Outer section of a folding drone arm, between the hinge and the motor mount. Distances are from its hinge end.

- Hinge end: bonded into a sleeve of 40.2 mm bore, whose mouth is at 38 mm. An M4 bolt crosses both at 28 mm, turned 15° from upright, clockwise as seen from the hinge end.
- Motor end: gripped in a split clamp with a 40 mm bed that begins at 181 mm. A 6 mm peg rises from below at 208 mm and sets the angle.
- A motor controller begins at 239.5 mm, in line with the tube.
- Inside run a 9 mm cable loom and a 6 mm hose.
- Load: 150 N upward at 346 mm, the motor's axis.
- Pesticide spray and rinsing; light weight matters, since it sits far from the centre.
- 1,800 a year, to a tight price.

The sleeve and the clamp fix the outside at 40 mm; the wall is the real choice. At the cross bolt the lever is 318 mm, so the moment is 48 N m. With a 1 mm wall and the bolt's holes taken out, that gives 47 MPa, even if the glue carried nothing. 6061-T6 yields at about 240 MPa, so 1 mm is enough, and it keeps mass off the arm's end. The bore of 38 mm passes loom and hose easily.

A standard tube needs only sawing to 234 mm and drilling in a jig, which suits the price. It stops 5.5 mm short of the controller and fills 53 mm of the clamp.

The bolt hole is 4.2 mm through both walls, at 15° from upright. The peg hole is 6.2 mm through the lower wall only. Anodising protects the tube from the spray.

The model, in FreeCAD:

```python
"""Outer tube. Its z runs from the hinge end toward the motor, and its x points up."""

import math
import FreeCAD as App
import Part
from FreeCAD import Vector

ARM_R = 820
M4_SNUG = 4.2
TUBE_D = 40
OUTER_WALL = 1
PEG_HOLE = 6.2
FOLD_AT = 452
FOLD_LEAN = 15  # lifts a folded arm over its neighbour
SWING_SEAT = 20
SWING_BOLT = 50
GUIDE_T = 2
TUBE_END, CLAMP_PEG_X = -112, -138  # the tube ends in the tail, and leaves the rest of the mount to the controller


def polar(r, degrees, z=0):
    return Vector(r * math.cos(math.radians(degrees)), r * math.sin(math.radians(degrees)), z)


def rod(d, start, way, length):
    """A cylinder."""
    return Part.makeCylinder(d / 2, length, start, way)


OUTER_TUBE_FROM = FOLD_AT + SWING_SEAT + GUIDE_T
OUTER_TUBE_L = ARM_R + TUBE_END - OUTER_TUBE_FROM
OUTER_TUBE_HOLES = [(FOLD_AT + SWING_BOLT - OUTER_TUBE_FROM, FOLD_LEAN, M4_SNUG, True), (ARM_R + CLAMP_PEG_X - OUTER_TUBE_FROM, 180, PEG_HOLE, False)]
d = TUBE_D
wall = OUTER_WALL
length = OUTER_TUBE_L
holes = OUTER_TUBE_HOLES

tube = Part.makeCylinder(d / 2, length).cut(Part.makeCylinder(d / 2 - wall, length))
for z, azimuth, size, both in holes:
    tube = tube.cut(rod(size, polar(d, azimuth, z), polar(-1, azimuth), 2 * d if both else d))

result = tube
Part.show(result)
```
